- Outermost beam of a camera crane's telescopic arm; 12 a year.
- Datum: tilt axis; y rearward, z up. Ends: y −700, 1640.
- A 150 × 236 beam (z −64 to 172) runs inside. Its wheels press 3.3 kN each on 16 × 5 tracks at x ±79, M4 every 450 from y −360.
- Bending at datum: 4.5 kN m.
- Sides, M6: pivot plates at z 128 (y ±50, ±150) and −48 (±45, ±130, ±215); mouth plates at z 172 (y −690 to −610, every 20), −42 and −64 (y −690, −610).
- Sides, M8: rear plates at z 165 (y 1410–1620) and −52 (1410–1580). Drum shaft: y 1560, z 50.
- Sides, M4: clear guards over the windows, at z −18 and 128 (y −583, −262, 267, 622, 978, 1333).
- Roof: rope sheaves, 85 in diameter and 14 wide, dip in at y −650 and 1580 (axes at z 219), and the rear one's rope passes at y 1620; ballast carriage's tracks, M4 at x ±86, every 90 from y −555; stop, M8 at x ±80, y 1312; limit switches, M4 at x 55, y −494, −466, 1166, 1194; mouth pads under the roof, M4 at x ±56, y −686, −662.
- Underneath: 148 wide roller at y −650, top z −65; case, M6 at x ±79, y 650, 950, 1335; earth screw, M6 at x 79, y 720.
- Inside, on the floor: rope clamp, M4 at x ±8, y −552, −528.

Wheel loads shape this section more than bending does. Each wheel presses close to a corner, so the floor and roof are 8 mm thick for 20 mm beside each wall and 4 mm between. The side chords are 8 mm and the webs 5 mm.

Outside it measures 194 × 272 mm. Each chord region has about 1,670 mm², and the two lie 244 mm apart, so 4.5 kN m gives 11 N/mm².

One 6061-T6 profile has all these thicknesses along its whole length, with no welds to pull the running faces crooked. Everything else is routed and drilled afterwards.

Triangular windows lighten the webs. They leave the beam whole from y −313 to 273, where the pivot plates screw on, and stop before the rear plates. Clear guards cover them, as the beam that runs inside could shear a finger. The floor is notched for the mouth roller, and two slots in the roof pass the rope sheaves and their ropes. A 40 mm hole clears the drum shaft.

The part in CadQuery (millimetres):

```python
"""Outer beam."""

import cadquery as cq

CLEARANCE = {4: 4.5}
PLATE_W = 300
OUTER = (97, -82, 190, -30, 140)
MIDDLE = (75, -64, 172, -10, 120)
CHORD_T, WEB_SINK, DECK_WALL, CORNER_W = 8, 3, 4, 20
OUTER_Y = (-700, 1640)
CARRIAGE_CLOSED = -430
STROKE = 1560
OUTER_WINDOWS = [(-530, 160, 2, 170, 125), (330, 185, 6, 170, 125)]
WINDOW_R = 9
GUARD_EDGE = 8
FRONT_GUARD = (-595, -250, -26, 136, 2)
REAR_GUARD = (255, 1345, -26, 136, 4)
TRACK_W = 16
TRACK_HOLES = [40 + 450 * k for k in range(5)]
TOP_TRACK_HOLES = [TRACK_HOLES[0] + 90 * k for k in range(21)]  # the carriage lifts at its tracks when the arm is steep
INSIDE_TRACK_X = 79
UNDER_TRACK_INSET = 13
OUTER_TRACK_START = -400
TOP_TRACK_SCREW_X = 86
TOP_TRACK_START = -595
ROLLER_FLANGE = 4
REAR_SHEAVE_Y = 1580
FLOOR_CLAMP_Y = -540
MOUTH_LENGTH = 100
MOUTH_Y = OUTER_Y[0] + MOUTH_LENGTH / 2
MOUTH_ROW = [20 * k for k in range(-2, 3)]
PAD = (24, 40, 11)
PAD_Y = 26
OUTER_PAD_X = 56
PAD_HOLES = (-12, 12)
PIVOT_WEB_ROW = 128
DRUM_AT = (1560, 50)
BUFFER = (25, 20)
LIMIT_SWITCHES = [(55, -480), (55, 1180)]  # the ballast carriage covers each 100 before the end of its stroke
STOP_BAR_Y = CARRIAGE_CLOSED + STROKE + PLATE_W / 2 + BUFFER[1]
BEAM_EARTH_AT = (79, 720)

W, FLOOR, ROOF, WEB_LOW, WEB_HIGH = OUTER


def grid(us, vs):
    return [(u, v) for u in us for v in vs]


def pair(v):
    return -v, v


def both_sides(half):
    return half + [(-x, z) for x, z in half[::-1]]


def guard_spots(guard):
    front, rear, low, high, count = guard
    return grid([front + 12 + round((rear - front - 24) * k / (count - 1)) for k in range(count)], (low + GUARD_EDGE, high - GUARD_EDGE))


def along_beam(points):
    """A prism over the whole length, drawn in x and z."""
    return cq.Workplane("XZ", origin=(0, OUTER_Y[1], 0)).polyline(points).close().extrude(OUTER_Y[1] - OUTER_Y[0])


def side_holes(d, spots):
    """Holes through both sides, at (y, z)."""
    return cq.Workplane("YZ").pushPoints(spots).circle(d / 2).extrude(W, both=True)


def roof_holes(d, spots):
    return cq.Workplane("XY", origin=(0, 0, ROOF)).pushPoints(spots).circle(d / 2).extrude(-CHORD_T)


def floor_holes(d, spots):
    return cq.Workplane("XY", origin=(0, 0, FLOOR)).pushPoints(spots).circle(d / 2).extrude(CHORD_T)


def roof_slot(y0, y1):
    return (
        cq.Workplane("XY", origin=(0, (y0 + y1) / 2, ROOF))
        .rect(20, y1 - y0)
        .extrude(-DECK_WALL)
        .edges("|Z")
        .fillet(4)
    )


# Section
inside, pad = W - CHORD_T, W - CHORD_T - CORNER_W
skin = both_sides([
    (W, FLOOR), (W, WEB_LOW - WEB_SINK), (W - WEB_SINK, WEB_LOW),
    (W - WEB_SINK, WEB_HIGH), (W, WEB_HIGH + WEB_SINK), (W, ROOF),
])
hollow = both_sides([
    (pad, FLOOR + DECK_WALL), (pad, FLOOR + CHORD_T), (inside, FLOOR + CHORD_T),
    (inside, ROOF - CHORD_T), (pad, ROOF - CHORD_T), (pad, ROOF - DECK_WALL),
])
beam = along_beam(skin).edges("|Y").edges("<Z or >Z").fillet(3).cut(along_beam(hollow))

# Triangles in pairs, whose shared diagonal falls toward the front
middle = (WEB_LOW + WEB_HIGH) / 2
for first, pitch, count, length, height in OUTER_WINDOWS:
    for k in range(count):
        y, s = first + k * pitch, 1 if k % 2 else -1
        window = (
            cq.Workplane("YZ")
            .polyline([
                (y + s * length / 3, middle + s * height / 2),
                (y + s * length / 3, middle - s * height / 2),
                (y - 2 * s * length / 3, middle - s * height / 2),
            ])
            .close()
            .extrude(W, both=True)
            .edges("|X")
            .fillet(WINDOW_R)
        )
        beam = beam.cut(window)

beam = beam.cut(side_holes(40, [DRUM_AT]))

# Roller notch
roller_half = MIDDLE[0] - UNDER_TRACK_INSET + TRACK_W / 2 + ROLLER_FLANGE
notch_front, notch_rear = OUTER_Y[0] - 10, OUTER_Y[0] + MOUTH_LENGTH - 12
notch = (
    cq.Workplane("XY", origin=(0, (notch_front + notch_rear) / 2, FLOOR))
    .rect(2 * (roller_half + 2), notch_rear - notch_front)
    .extrude(CHORD_T)
    .edges("|Z")
    .fillet(5)
)
beam = beam.cut(notch)

# Sheave slots in the roof
beam = beam.cut(roof_slot(MOUTH_Y - 36, MOUTH_Y + 36))
beam = beam.cut(roof_slot(REAR_SHEAVE_Y - 36, REAR_SHEAVE_Y + 50))

# Countersunk holes of the inside tracks and the pads
roof_face = cq.Workplane("XY", origin=(0, 0, ROOF))
floor_face = cq.Workplane(cq.Plane(origin=(0, 0, FLOOR), xDir=(-1, 0, 0), normal=(0, 0, -1)))
track_spots = grid(pair(INSIDE_TRACK_X), [OUTER_TRACK_START + y for y in TRACK_HOLES])
pad_spots = grid(pair(OUTER_PAD_X), [OUTER_Y[0] + PAD_Y + y for y in PAD_HOLES])
head_d = 2 * 1.12 * 4
beam = (
    beam.copyWorkplane(floor_face)
    .pushPoints(track_spots)
    .cskHole(CLEARANCE[4], head_d, 90, depth=CHORD_T)
    .copyWorkplane(roof_face)
    .pushPoints(track_spots)
    .cskHole(CLEARANCE[4], head_d, 90, depth=CHORD_T)
    .copyWorkplane(roof_face)
    .pushPoints(pad_spots)
    .cskHole(CLEARANCE[4], head_d, 90, depth=ROOF - MIDDLE[2] - PAD[2])
)

# Tapped holes in the roof: top tracks, limit switches, stop bar
beam = beam.cut(roof_holes(4, grid(pair(TOP_TRACK_SCREW_X), [TOP_TRACK_START + y for y in TOP_TRACK_HOLES])))
beam = beam.cut(roof_holes(4, [(x, y + dy) for x, y in LIMIT_SWITCHES for dy in pair(14)]))
beam = beam.cut(roof_holes(8, grid(pair(80), [STOP_BAR_Y + 12])))

# Tapped holes in the floor: clamp, case roof, earth
beam = beam.cut(floor_holes(4, grid(pair(8), (FLOOR_CLAMP_Y - 12, FLOOR_CLAMP_Y + 12))))
beam = beam.cut(floor_holes(6, grid(pair(79), (650, 950, 1335)) + [BEAM_EARTH_AT]))

# Tapped holes in the sides: guards, mouth, pivot plates, rear plates
beam = beam.cut(side_holes(4, guard_spots(FRONT_GUARD) + guard_spots(REAR_GUARD)))
beam = beam.cut(side_holes(6, [(MOUTH_Y + y, z) for y, z in grid(MOUTH_ROW, [172]) + grid(pair(40), (-42, -64))]))
beam = beam.cut(side_holes(6, grid((-150, -50, 50, 150), [PIVOT_WEB_ROW]) + grid((-215, -130, -45, 45, 130, 215), [-48])))
beam = beam.cut(side_holes(8, grid((1410, 1470, 1530, 1620), [165]) + grid((1410, 1530, 1580), [-52])))

result = beam
```
